Two LEDs on a circuit board, up to 0.8 mm high, must show at a front panel on the far side of a metal housing, and this part carries their light over its roof; six go on each housing, 1,200,000 a year, at −40 to 85 °C. Positions are from the housing's mouth, the part's own centreline and the board's top: LEDs at 52 back and ±5, panel holes of 1.5 mm at ±2.5 and 13.4 up in a panel from 4.2 to 5.2 back, the roof's top at 9.70 and the housing's rear face at 48.8. The 0.25 mm roof, with modules sliding right under it, offers 1.2 mm holes at 19.3 and 37.8 back and ±2.5, and at 15.3 and 33.8 back pairs of sprung clips, 1.8 long, that reach in from both sides to 1.34 mm apart with their undersides 0.98 above the roof.

Both light paths go into one clear polycarbonate moulding, so that one push fits two lights. Each starts in a leg 1.0 mm above the board, 0.2 over the tallest LED, turns through a rounded elbow and runs forward as a 2 mm square rail. A jog of 27 degrees brings the rails from 10 to 5 mm spacing; light along the axis meets its wall at 63 degrees from the normal, well beyond the critical angle of 39, and stays inside there. But about 30% of it, on the inner side, next strikes the straight rail at only 37 degrees, and most of that share escapes. Starting the jog at 39 mm back instead of 40, right behind the rear feet, would not bring it to the panel: this second bounce, at 45, would hold, but the light would then run at 45 degrees to the rail, the taper would steepen it further, and the flat tips let out only what comes within 39 degrees of the axis. So the jog stays, and the lights show dimmer for it; more current through the LEDs can make that up. The rails taper to 1.2 mm round tips that pass the panel holes.

Only two slim bridges and a rear tie bar join the rails, so little light crosses over. Under each bridge a ramped toe slides forward beneath the clips, 0.1 mm tight. Four feet stand on the roof, and their 1.1 mm pegs drop 0.2 mm into the holes, short of the modules, to stop the part sliding back. The legs have 0.6 degrees of draft for the mould.

The model, in CadQuery:

```python
"""Light pipe."""

from math import atan2, cos, radians, sin, tan
import cadquery as cq

PORT_H = 8.95
T = 0.25
PLAY = 0.05
STANDOFF = 0.25  # underside of the floor
FLOOR = STANDOFF + T
CEILING = FLOOR + PORT_H
ROOF = CEILING + T
CLIP_X = (15.3, 33.8)
CLIP_ROOT = 2.5
CLIP_RUNS = [(0.3, 0), (1.6, 50), (0.5, 0)]  # length and slope of each facet; 1.2 high so that the toe fills
PEG_HOLE = 1.2  # under each foot of a light pipe
AXIS_Z, RAIL, RAIL_Y, TIP_D, TIP_X, TAPER_X = 13.4, 2, 2.5, 1.2, 0.9, (7.8, 14)
JOG_X, JOG_R, ELBOW_X, ELBOW_W, ELBOW_R = (40, 45), 1, 47, 2.3, (1.2, 4.5)
INLET_X, INLET_Y, INLET_Z, PIPE_END, TIE, TIE_Z, DRAFT = 50.2, 5, 1, 54, 1.1, 5.5, 0.6
PAD_X, PAD, PAD_H = 48, 1.6, 0.1  # raised pad on the elbow
FOOT_X, FOOT_D, FOOT_DRAFT, STEM_X, STEM_L = 4, 1.8, 3, 1.9, 1.7  # x from the middle of the clips
PEG_D, PEG_L = PEG_HOLE - 2 * PLAY, T - PLAY  # a peg under each foot drops into the roof and stops short of the port
NOSE_X, CROWN_X, HEEL_X, HEEL_H, TOE_W = -1.1, -0.4, 1.1, 1.5, 2
TOE_GRIP, TOE_LEAD = 0.1, 0.45  # rails and roof give by the grip, with 2.5 N, and by the pegs' length more on the way in
RAIL_TOP, RAIL_BOTTOM, LEAN = AXIS_Z + RAIL / 2, AXIS_Z - RAIL / 2, tan(radians(DRAFT))
TOE_Z, BRIDGE_W, BRIDGE_TOP = ROOF + PLAY, 2 * RAIL_Y - RAIL, AXIS_Z + RAIL / 8


def outline(corners):
    """A sketch through corners (u, v) or (u, v, radius)."""
    sketch = cq.Sketch().polygon([c[:2] for c in [*corners, corners[0]]])
    for u, v, radius in [c for c in corners if c[2:]]:
        sketch = sketch.reset().vertices(cq.selectors.NearestToPointSelector((u, v, 0))).fillet(radius)
    return sketch.reset()


def walk(start, runs):
    """A path from start through runs (length, direction in degrees)."""
    path = [start]
    for length, angle in runs:
        path.append((path[-1][0] + length * cos(radians(angle)), path[-1][1] + length * sin(radians(angle))))
    return path


CLIP_PATH = walk((-CLIP_ROOT, ROOF - T / 2), CLIP_RUNS)
ELBOW_BACK = [(PIPE_END, TIE_Z + TIE / 2), (PIPE_END - (RAIL_TOP - TIE_Z) * LEAN, RAIL_TOP, ELBOW_R[1])]  # from the tie bar up
STEM_FLANK = [(BRIDGE_W / 2 - (RAIL_BOTTOM - TOE_Z) * tan(radians(FOOT_DRAFT)), TOE_Z), (BRIDGE_W / 2, RAIL_BOTTOM), (BRIDGE_W / 2, RAIL_TOP)]
STEM_SECTION = [*STEM_FLANK, *[(-y, z) for y, z in STEM_FLANK[::-1]]]

leg_lean, stem_lean = (RAIL_BOTTOM - INLET_Z) * LEAN, (BRIDGE_TOP - TOE_Z) * LEAN
leg = (
    cq.Workplane("XZ", origin=(0, INLET_Y, 0))
    .placeSketch(outline([
        (ELBOW_X, RAIL_TOP), (ELBOW_X, RAIL_BOTTOM), (INLET_X, RAIL_BOTTOM, ELBOW_R[0]),
        (INLET_X + leg_lean, INLET_Z), (PIPE_END - (TIE_Z - INLET_Z) * LEAN, INLET_Z), (PIPE_END, TIE_Z - TIE / 2), *ELBOW_BACK,
    ]))
    .extrude(ELBOW_W / 2, both=True)
)
# draft on its sides
flank = [(ELBOW_W / 2 - leg_lean, INLET_Z), (ELBOW_W / 2, RAIL_BOTTOM), (ELBOW_W / 2, RAIL_TOP)]
leg = leg.intersect(
    cq.Workplane("YZ", origin=(ELBOW_X, 0, 0))
    .polyline([(INLET_Y + v, z) for v, z in flank] + [(INLET_Y - v, z) for v, z in flank[::-1]])
    .close()
    .extrude(PIPE_END - ELBOW_X)
)
leg = leg.union(cq.Workplane("XY", origin=(PAD_X, INLET_Y, RAIL_TOP)).box(PAD, PAD, 2 * PAD_H))

# bridge between the rails, and its stem
hook = (
    cq.Workplane("XZ")
    .polyline([(STEM_X, TOE_Z), (STEM_X + STEM_L - stem_lean, TOE_Z), (STEM_X + STEM_L, BRIDGE_TOP), (STEM_X + stem_lean, BRIDGE_TOP)])
    .close()
    .extrude(BRIDGE_W / 2, both=True)
    .intersect(cq.Workplane("YZ").polyline(STEM_SECTION).close().extrude(STEM_X + STEM_L, both=True))
)
# toe: a ramp leads its crown under the clips, and its heel stands behind them
crown, root = CLIP_PATH[-1][1] - T / 2 + TOE_GRIP, STEM_X + STEM_L / 3
hook = hook.union(
    cq.Workplane("XZ")
    .polyline([
        (NOSE_X, TOE_Z), (root, TOE_Z), (root, ROOF + HEEL_H), (HEEL_X, ROOF + HEEL_H), (HEEL_X, crown),
        (CROWN_X, crown), (NOSE_X, crown - TOE_LEAD),
    ])
    .close()
    .extrude(TOE_W / 2, both=True)
)

# four arcs, one for each side of the rail
tip_r, tip_c = TIP_D / 2, TIP_D / 2 * cos(radians(45))
pipe = (
    cq.Workplane("YZ", origin=(TAPER_X[0], RAIL_Y, AXIS_Z))
    .moveTo(tip_c, tip_c)
    .threePointArc((0, tip_r), (-tip_c, tip_c))
    .threePointArc((-tip_r, 0), (-tip_c, -tip_c))
    .threePointArc((0, -tip_r), (tip_c, -tip_c))
    .threePointArc((tip_r, 0), (tip_c, tip_c))
    .close()
    .workplane(offset=TAPER_X[1] - TAPER_X[0])
    .polyline([(RAIL / 2, RAIL / 2), (-RAIL / 2, RAIL / 2), (-RAIL / 2, -RAIL / 2), (RAIL / 2, -RAIL / 2)])
    .close()
    .loft(ruled=True)
)
pipe = pipe.union(cq.Workplane("YZ", origin=(TIP_X, RAIL_Y, AXIS_Z)).circle(TIP_D / 2).extrude(TAPER_X[0] - TIP_X))

# rail
jog_shift = RAIL / 2 * tan(atan2(INLET_Y - RAIL_Y, JOG_X[1] - JOG_X[0]) / 2)
rail = (
    cq.Workplane("XY", origin=(0, 0, AXIS_Z))
    .placeSketch(outline([
        (TAPER_X[1], RAIL_Y - RAIL / 2),
        (JOG_X[0] + jog_shift, RAIL_Y - RAIL / 2, JOG_R + RAIL),
        (JOG_X[1] + jog_shift, INLET_Y - RAIL / 2, JOG_R),
        (ELBOW_X, INLET_Y - RAIL / 2),
        (ELBOW_X, INLET_Y + RAIL / 2),
        (JOG_X[1] - jog_shift, INLET_Y + RAIL / 2, JOG_R + RAIL),
        (JOG_X[0] - jog_shift, RAIL_Y + RAIL / 2, JOG_R),
        (TAPER_X[1], RAIL_Y + RAIL / 2),
    ]))
    .extrude(RAIL / 2, both=True)
)
pipe = pipe.union(rail).union(leg)

# feet
foot_spots = [(x + FOOT_X, RAIL_Y) for x in CLIP_X]
pipe = pipe.union(
    cq.Workplane("XY", origin=(0, 0, RAIL_BOTTOM))
    .pushPoints(foot_spots)
    .circle(FOOT_D / 2)
    .extrude(ROOF - RAIL_BOTTOM, taper=FOOT_DRAFT)
)
pipe = pipe.union(
    cq.Workplane("XY", origin=(0, 0, ROOF)).pushPoints(foot_spots).circle(PEG_D / 2).extrude(-PEG_L)
)
pipe = pipe.mirror("XZ", union=True)
for x in CLIP_X:
    pipe = pipe.union(hook.translate((x, 0, 0)))

# tie bar
pipe = pipe.union(
    cq.Workplane("XY", origin=(PIPE_END + TIE / 2, 0, TIE_Z)).box(TIE, 2 * INLET_Y + RAIL, TIE)
)

result = pipe
```
